- Encloses the lower optics of a microscope head and is the plug by which the head sits in its holder.
- Datum: underside of the head's body, on the central axis; depths downward.
- Body: a spigot with an M66 x 1 outside thread, 6 mm long.
- Holder: a ring with a 72 mm bore, from depth 0 to 20. An M4 thumb screw at depth 10 presses inward with 250 N through a 2.8 mm tip. One turn back (0.7 mm) the head must swivel but stay in; two turns back it must lift out.
- Inside: the zoom works fill 60 mm across down to 48, and 54 mm down to 53. Lens cells reach 54.8 within 36 mm, and the end of the zoom cam reaches 54.4 within 48 mm.
- Lower end: users screw in M48 x 0.75 auxiliary lenses, or a ring 53 mm across whose shoulder sits at 59.7.
- Wiped with 70% ethanol.
- 3,000 a year.

Seat, groove and both threads must share one axis, so the part is turned, from aluminium 6061-T6, and anodised black.

The seat is 71.9 mm across, which leaves 0.05 mm all round in the ring. Just below the ring it tapers to 68 mm and guides the head in.

The thumb screw bears in a groove 5 mm wide and 1.2 mm deep. One turn back leaves its tip in the groove, and two turns clear it. Behind the groove's floor the wall is 3.25 mm where the tip presses; the relief of the upper thread ends just above that spot.

Unscrewing an auxiliary lens would also unscrew this cover from the body, as both threads loosen the same way. Two M2.5 set screws at depth 3.5 lock it, hidden inside the ring.

The bore is 63 mm, 1.5 mm clear of the zoom works, with a 2.5 mm wall. Lower down it narrows and passes the works' lower edge with 0.7 mm to spare.

The model, in FreeCAD:

```python
"""Objective cover."""

import FreeCAD as App
import Part
from FreeCAD import Vector

SIDES = (1, -1)  # right, left

RING_H = 20
SEAT_D = 72
SEAT_PLAY = 0.1
THUMB_Z = -10
GROOVE_D = 69.5
NOSE_D = 68
NOSE_BORE = 63
NOSE_THREAD = 66
NOSE_CONE = -48
NOSE_END = -59.7
TIP_D = 53
AUX_THREAD = 48  # M48 x 0.75 for auxiliary lenses
NOSE_LOCK_Z = -3.5  # two set screws lock the objective cover on its thread


def spin(*points):
    """Revolves a half section of (diameter, z) points about z."""
    section = [Vector(d / 2, 0, z) for d, z in points]
    face = Part.Face(Part.makePolygon(section + section[:1]))
    return face.revolve(Vector(0, 0, 0), Vector(0, 0, 1), 360)


# threads are plain at their major diameter
NOSE_HOLES = [Part.makeCylinder(2.5 / 2, 4.5, Vector(0, s * SEAT_D / 2, NOSE_LOCK_Z), Vector(0, -s, 0)) for s in SIDES]

d = SEAT_D - SEAT_PLAY
nose = spin(
    (d - 1, 0), (d, -0.5),
    (d, THUMB_Z + 2.5), (GROOVE_D, THUMB_Z + 2.5), (GROOVE_D, THUMB_Z - 2.5), (d, THUMB_Z - 2.5),
    (d, -RING_H - 0.5), (NOSE_D, -RING_H - 3), (NOSE_D, NOSE_CONE), (TIP_D, NOSE_END),
    (AUX_THREAD, NOSE_END), (AUX_THREAD, -55.5), (52, -55.5), (NOSE_BORE, NOSE_CONE), (NOSE_BORE, -8.5),
    (NOSE_THREAD + 0.2, -8.5), (NOSE_THREAD + 0.2, -6.5), (NOSE_THREAD, -6.5), (NOSE_THREAD, 0),
)
nose = nose.cut(NOSE_HOLES)

result = nose
Part.show(result)
```
